This is the standing axle of a robot's hub motor. The wheel turns round it, and one arm holds it from the inboard side. Distances run from the wheel's middle plane.

- Bearings: two 6002 (15 × 32 × 9 mm), with inner faces 13 mm to either side. The inboard one locates the wheel and the outboard one floats.
- Stator: pressed on, 20 mm bore, from 0 to 11 mm outboard, with a flat 9 mm from the axis.
- Spacer: from the inboard bearing to the arm.
- Arm: 15.02 mm bore, from 36 to 56 mm inboard, with an M6 set screw at 46 mm. A 2.5 mm washer and an M12 × 1 nut clamp it.
- Cable: 6 mm in its jacket, from the inboard end to the stator's inboard side, bent no tighter than 18 mm.
- Loads: 550 N across the axle at the wheel's middle, and 9 N m of torque.
- Outboard, end within 24 mm.

Every seat shares one axis, so the axle is turned from C45 bar and its seats are ground between centres. The bearing seats are 14.99 mm, which slides in the inner rings. A 20 mm shoulder stops the inboard bearing at 13 mm. The outboard shoulder ends at 12.8 mm, and that 0.2 mm is the float.

The stator presses onto 20.03 mm against a 23 mm collar. One flat keys it, and a second flat under the set screw passes the torque to the arm.

The cable runs in a 7.5 mm bore and leaves through a slot 7 mm wide and 18 mm long. The slot starts under the inboard bearing, which gives the cable room for its bend.

At the arm's face the load bends the hollow section with 550 × 36 = 19.8 N m, or 64 MPa. The thread relief is the tight place. Between 10.6 and 7.5 mm only 44 mm² remain, so the nut is held to 20 N m.

CAD program (CadQuery, mm):

```python
"""Axle."""

import math
import cadquery as cq

TRACK = 320
BEARING_W = 9
BEARING_AT = 13
BEARING_SHAFT = 14.99
STATOR_PRESS = 0.03
END_FLOAT = 0.2
STATOR_SEAT = 20
STATOR_FLAT = 9
AXLE_COLLAR, AXLE_END, AXLE_BORE, AXLE_BORE_END, AXLE_FLAT = 23, -75, 7.5, -6, 6.7
LEAD_W = 7
LEAD_ZS = (-19, -1)
ARM_X = 114
ARM_W = 20
ARM_FACE = ARM_X + ARM_W / 2 - TRACK / 2  # the arm's outer face along the axle
THREAD_START = ARM_FACE - ARM_W + 0.5


def tan(degrees):
    return math.tan(math.radians(degrees))


BEARING_END = BEARING_AT + BEARING_W
HUB_END = BEARING_AT - END_FLOAT  # the inner bearing alone locates the wheel
FLAT_ZS = ((ARM_FACE - ARM_W / 2 - 5, ARM_FACE - ARM_W / 2 + 5), (0, HUB_END))

seat, hub, ground, bore = BEARING_SHAFT / 2, STATOR_SEAT / 2, (STATOR_SEAT + STATOR_PRESS) / 2, AXLE_BORE / 2
axle = (
    cq.Workplane("XZ")
    .polyline([
        (bore, AXLE_END + 0.5), (bore + 0.5, AXLE_END), (5.3, AXLE_END), (6, AXLE_END + 0.7),
        (6, THREAD_START - 2), (5.3, THREAD_START - 2), (5.3, THREAD_START),
        (seat - 0.5, THREAD_START), (seat, THREAD_START + 0.5),
        (seat, -BEARING_AT), (hub, -BEARING_AT), (hub, -3),
        (AXLE_COLLAR / 2, -3), (AXLE_COLLAR / 2, 0),
        (ground, 0), (ground, HUB_END - 0.5), (hub - 0.5, HUB_END), (seat, HUB_END),
        (seat, BEARING_END - 0.5), (seat - 0.5, BEARING_END), (0, BEARING_END),
        (0, AXLE_BORE_END + bore / tan(70)), (bore, AXLE_BORE_END),
    ])
    .close()
    .revolve(360, (0, 0), (0, 1))
)

for height, (z0, z1) in zip((AXLE_FLAT, STATOR_FLAT), FLAT_ZS):  # for the set screw, for the stator
    axle = axle.cut(
        cq.Workplane(origin=(height, 0, z0)).box(5, STATOR_SEAT, z1 - z0, centered=(False, True, False))
    )

# the cable leaves the bore here, in its jacket
lead = (
    cq.Workplane("YZ", origin=(0, 0, sum(LEAD_ZS) / 2))
    .slot2D(LEAD_ZS[1] - LEAD_ZS[0], LEAD_W, 90)
    .extrude(AXLE_COLLAR)
)

result = axle.cut(lead)
```
